The motor that turns our robot's base stands on a pedestal on the turret, with a long pinion reaching down through it. Design the pedestal.

Datum is the turret's milled face, on the pinion's axis. The turret offers a 66 mm pilot bore, 6 deep, four M10 threads, 18 deep, on an 80 circle at 45 degrees, and a flat 104 across. The motor's face lies 125 mm above. The motor is 174 square, with a 114.3 pilot 7 high and four M12 screws on a 200 circle at 45 degrees.

The pinion's shank is 51 mm at most, and 50 where it runs in a 50 × 58 × 22 drawn-cup needle bearing. Put that as low as you can. Its lower lip seal holds grease in a room above it, which must be refillable from outside.

The teeth push sideways with 3.3 kN, 61 mm below the datum. Splashes and weld dust. 1,000 a year.

A square flange on a slim column with a long bore suits a sand casting. Ductile iron takes the threads and the bearing's press fit.

The column narrows to about 99 mm to stay on the turret's flat. The screws' 80 circle lies inside its wall, so there is no place for heads at the foot. They sit under the motor instead, and four M10 × 120 run the column's full height.

The needle bearing goes into the spigot, its end 5 mm below the turret's face. With the motor's face as the other support it carries about 3.3 × 186 / 119 = 5.2 kN. The spigot keeps a 4 mm wall round it.

Above the bearing the bore is opened to 55, which clears the shank by at least 2 mm all round and holds the grease. Two M10x1 ports at different heights, on opposite sides, fill and vent it. The motor's flange is 18 thick, enough for 1.5 diameters of M12 thread.

The model, in build123d:

```python
"""Pedestal. Its origin is the middle of the motor's face, and +Z points down to the turret, whose milled face is z = 125."""

import math
from functools import cache
from typing import NamedTuple
from build123d import *

class Cut(NamedTuple):
    """A machined feature. Its spots are (y, z), (x, z) or (x, y) on a face that looks along X, Y or Z."""

    kind: str  # face, pad, window, seat, back (of a flange), slot, funnel, drill, sink, countersink, ream or tap
    name: str
    way: str  # where the face looks
    level: float  # where the face lies on that axis
    spots: list
    size: float | tuple  # diameter; length and width of a pad or slot
    depth: float = 0
    over: float = 0  # metal that stands over the face
    core: float = 0  # the cast hole in a seat
    boss: float = 0  # the spigot that a seat leaves standing
    fine: float = 0  # a thread's pitch, if it isn't the coarse one
    flat: bool = False  # a tapped hole with a flat floor, where a drill's point has no room

    @property
    def pitch(self):
        return self.fine or PITCH[self.size]


class Key(NamedTuple):
    """DIN 6885 A."""

    width: float
    height: float
    length: float
    sunk: float  # in the shaft


class Plug(NamedTuple):
    socket: float  # diameter
    size: tuple


class Motor(NamedTuple):
    """Its face is z = 0, its shaft points to +Z; case, brake and cap end so far behind the face."""

    square: float
    corner: float
    flange: float
    pilot: float
    circle: float
    bolt: int
    shaft: float
    shaft_length: float
    case: float
    brake: float
    cap: float
    cap_across: float
    key: Key
    key_at: float
    shoulder: float  # where a hub stops
    draw_bolt: int  # DIN 332 thread in the shaft's end
    plug: Plug


def polar(radius, angle, centre=(0, 0)):
    return centre[0] + radius * math.cos(math.radians(angle)), centre[1] + radius * math.sin(math.radians(angle))


def arc(circle, angles, centre=(0, 0)):
    return [polar(circle / 2, angle, centre) for angle in angles]


def ring(circle, count, start=0, centre=(0, 0)):
    return arc(circle, [start + k * 360 / count for k in range(count)], centre)


def four(u, v, centre=(0, 0)):
    return [(centre[0] + a * u, centre[1] + b * v) for a, b in ((1, 1), (-1, 1), (-1, -1), (1, -1))]


def oblong(u0, u1, v0, v1, radius=0):
    return [(u0, v0, radius), (u1, v0, radius), (u1, v1, radius), (u0, v1, radius)]


DRAFT = 1.5
STOCK = 4
LEAD_IN = 0.5
DRILL_POINT = 140
SLIP = 0.04
TIGHT = 0.035
CENTRE = [(0, 0)]
PITCH = {3: 0.5, 4: 0.7, 5: 0.8, 6: 1, 8: 1.25, 10: 1.5, 12: 1.75, 16: 2, 24: 3}
CLEAR = {3: 3.4, 4: 4.5, 5: 5.5, 6: 6.6, 8: 9, 10: 11, 12: 13.5, 16: 17.5}
SINK = {5: 10, 6: 11, 8: 14, 10: 17, 12: 20, 16: 26}
KEY_10 = Key(10, 8, 32, 5)
BACK_FACING = 10
PLUG_THREAD = 10
PLUG_PITCH = 1
MAIN_PLUG = Plug(36, (46, 70, 44))
MAIN_MOTOR = Motor(174, 51, 18, 114.3, 200, 12, 35, 50, 180, 235, 280, 112, KEY_10, 30, 8, 12, MAIN_PLUG)


def grease_port(name, way, level, spots, depth):
    return Cut("tap", name, way, level, spots, PLUG_THREAD, depth, fine=PLUG_PITCH)


PEDESTAL_CIRCLE = 80
PEDESTAL_HIGH, PEDESTAL_FLANGE, PEDESTAL_BORE, PINION_ROOM, PINION_BEARING = 125, 18, 48, 55, (50, 58, 22)
PEDESTAL_GREASE = (("+X", 50.5, 98), ("-X", -51, 78))  # inlet and outlet of the grease room over the needle bearing, whose seal is at its lower end
PEDESTAL = [(0, 10), (68, 10), (66, 30, 4), (52, 44, 12), (49, PEDESTAL_HIGH + 8), (0, PEDESTAL_HIGH + 8)]
PEDESTAL_CUTS = [
    Cut("face", "motor face", "-Z", 0, CENTRE, (230, 200), over=STOCK),
    Cut("seat", "motor pilot", "-Z", 0, CENTRE, MAIN_MOTOR.pilot, 8, core=PEDESTAL_BORE),
    Cut("sink", "pinion room", "-Z", 8, CENTRE, PINION_ROOM, 59, core=PEDESTAL_BORE),
    Cut("tap", "motor bolts", "-Z", 0, ring(MAIN_MOTOR.circle, 4, 45), 12, PEDESTAL_FLANGE + 4),
    Cut("sink", "bolt heads", "-Z", 8, ring(PEDESTAL_CIRCLE, 4, 45), SINK[10], 12),
    Cut("drill", "bolts", "-Z", 20, ring(PEDESTAL_CIRCLE, 4, 45), CLEAR[10], PEDESTAL_HIGH - 19),
    Cut("seat", "spigot end", "+Z", PEDESTAL_HIGH + 5, CENTRE, 104, over=STOCK, core=PEDESTAL_BORE),
    Cut("seat", "foot and spigot", "+Z", PEDESTAL_HIGH, CENTRE, 110, over=5, boss=66 - SLIP),
    Cut("seat", "needle bearing seat", "+Z", PEDESTAL_HIGH + 5, CENTRE, PINION_BEARING[1] - TIGHT, PINION_BEARING[2], core=PEDESTAL_BORE),
    Cut("sink", "pinion room", "+Z", PEDESTAL_HIGH + 5 - PINION_BEARING[2], CENTRE, PINION_ROOM, 42, core=PEDESTAL_BORE),
    *[grease_port("needle bearing grease", way, level, [(0, z)], 27) for way, level, z in PEDESTAL_GREASE],
]
WAYS = {sign + name: Vector(*(way * (name == n) for n in "XYZ")) for name in "XYZ" for sign, way in (("+", 1), ("-", -1))}


def facing(way, level, at=(0, 0), spin=0):
    """The place on a face whose z looks that way."""
    origin = {"X": (level, *at), "Y": (at[0], level, at[1]), "Z": (*at, level)}[way[1]]
    return Location(Plane(origin, x_dir=WAYS["+Z" if way[1] == "X" else "+X"], z_dir=WAYS[way])) * Rot(0, 0, spin)


def across(axis, level):
    return {"X": Plane.YZ.offset(level), "Y": Plane.XZ.offset(-level), "Z": Plane.XY.offset(level)}[axis]


def outline(corners):
    """A face through the corners (u, v), or (u, v, radius) where they are rounded; a radius shrinks to the room it has."""
    points = [Vector(*corner[:2]) for corner in corners]
    if sum(a.cross(b).Z for a, b in zip(points, points[1:] + points[:1])) < 0:
        return outline(corners[::-1])
    sides = [b - a for a, b in zip(points, points[1:] + points[:1])]
    bends = [math.radians(sides[k - 1].get_angle(side)) for k, side in enumerate(sides)]
    wanted = [sum(corner[2:]) * math.tan(bend / 2) for corner, bend in zip(corners, bends)]
    room = [(side.length - 0.4) / (a + b) if a + b else 1 for side, a, b in zip(sides, wanted, wanted[1:] + wanted[:1])]
    backs = [back * min(1, room[k - 1], room[k]) for k, back in enumerate(wanted)]
    ends = [(point - sides[k - 1].normalized() * backs[k], point + sides[k].normalized() * backs[k]) for k, point in enumerate(points)]
    edges = []
    for k, (start, end) in enumerate(ends):
        edges.append(Edge.make_line(ends[k - 1][1], start))
        if backs[k]:
            edges.append(Edge.make_tangent_arc(start, sides[k - 1], end))
    return Face(Wire(edges))


def block(axis, corners, start, end, edge=0, draft=DRAFT):
    """An outline drawn along an axis. It narrows by the draft, and its far edge is rounded."""
    face, way = across(axis, start) * outline(corners), WAYS[("+" if end > start else "-") + axis]
    with BuildPart() as part:
        extrude(face if face.normal_at().dot(way) > 0 else -face, abs(end - start), taper=draft)
        if edge:
            fillet(part.faces().sort_by(Axis((0, 0, 0), way))[-1].edges(), edge)
    return part.part


def spun(axis, corners, at=(0, 0)):
    """A profile (radius, place along the axis) turned about an axis through at."""
    with BuildPart() as part:
        revolve(Plane.XZ * outline(corners), Axis.Z)
    return facing("+" + axis, 0, at) * part.part


def drum(axis, at, d, start, end):
    return spun(axis, oblong(0, d / 2, start, end), at)


def drilled(d, depth, flat=False):
    return [(d / 2, -depth), (0, -depth if flat else -depth - d / 2 / math.tan(math.radians(DRILL_POINT / 2)))]


def swept(cut):
    """What the tools take away at one spot of a cut, under z = 0."""
    kind, size, depth, top = cut.kind, cut.size, cut.depth, cut.over + 0.01
    with BuildPart() as part:
        if isinstance(size, tuple):
            with BuildSketch(Plane.XY.offset(-depth)):
                if kind == "slot":
                    SlotOverall(*size)
                elif kind == "funnel":
                    Polygon((size[0] / 2, 0), (0, size[1] / 2), (-size[0] / 2, 0), (0, -size[1] / 2))
                else:
                    RectangleRounded(*(size[::-1] if cut.way[1] == "X" else size), {"pad": 10, "window": 3, "face": 1}[kind])
            extrude(amount=depth + top)
        elif kind == "back":
            revolve(Plane.XZ * outline(oblong(cut.boss / 2, size / 2, -depth - BACK_FACING, -depth)), Axis.Z)
        else:
            r = size / 2
            if kind == "tap":
                core = size - cut.pitch
                wall = [(r, top), (r, -depth), (core / 2, -depth), *drilled(core, depth + 2 * cut.pitch, cut.flat)]
            elif kind == "drill" or kind == "ream" and size <= 25:
                wall = [(r, top), *drilled(size, depth)]
            elif kind == "countersink":
                rim, hole = 1.12 * size, CLEAR[size] / 2
                wall = [(rim, top), (rim, 0), (hole, hole - rim), *drilled(2 * hole, depth)]
            elif kind == "ream":
                wall = [(r, top), (r, -depth), (r - 0.15, -depth), (r - 0.15, -depth - 1), (0, -depth - 1)]
            elif kind == "seat" and depth > 2:
                wall = [(r + LEAD_IN, top), (r + LEAD_IN, 0), (r, -LEAD_IN), (r, -depth), (0, -depth)]
            else:
                wall = [(r, top), (r, -depth), (cut.boss / 2, -depth)]
            revolve(Plane.XZ * outline([(cut.boss / 2, top), *wall]), Axis.Z)
    return part.part


def machine(cuts):
    """Takes the cuts from the piece that is being built: the faces and seats one by one, then the counterbores, then the holes."""
    holes = [[cut for cut in cuts if cut.kind in kinds] for kinds in (("sink", "countersink", "ream", "slot"), ("drill", "tap"))]
    for batch in [[cut] for cut in cuts if cut.kind in ("face", "pad", "window", "seat", "back", "funnel")] + holes:
        if batch:
            add([facing(cut.way, cut.level, at) * tool for cut in batch for tool in [swept(cut)] for at in cut.spots], mode=Mode.SUBTRACT)


@cache
def pedestal_skin():
    with BuildPart() as skin:
        add(block("Z", [(*at, 18) for at in four(MAIN_MOTOR.square / 2, MAIN_MOTOR.square / 2)], -3, PEDESTAL_FLANGE, 3))
        add(spun("Z", PEDESTAL))
        fillet(skin.edges(Select.NEW), 4)
    return skin.part


def pedestal_rooms():
    return [drum("Z", (0, 0), PEDESTAL_BORE, -35, PEDESTAL_HIGH + 40)]


@cache
def make_pedestal():
    with BuildPart() as pedestal:
        add(pedestal_skin())
        add(pedestal_rooms(), mode=Mode.SUBTRACT)
        machine(PEDESTAL_CUTS)
    return pedestal.part


result = make_pedestal()
```
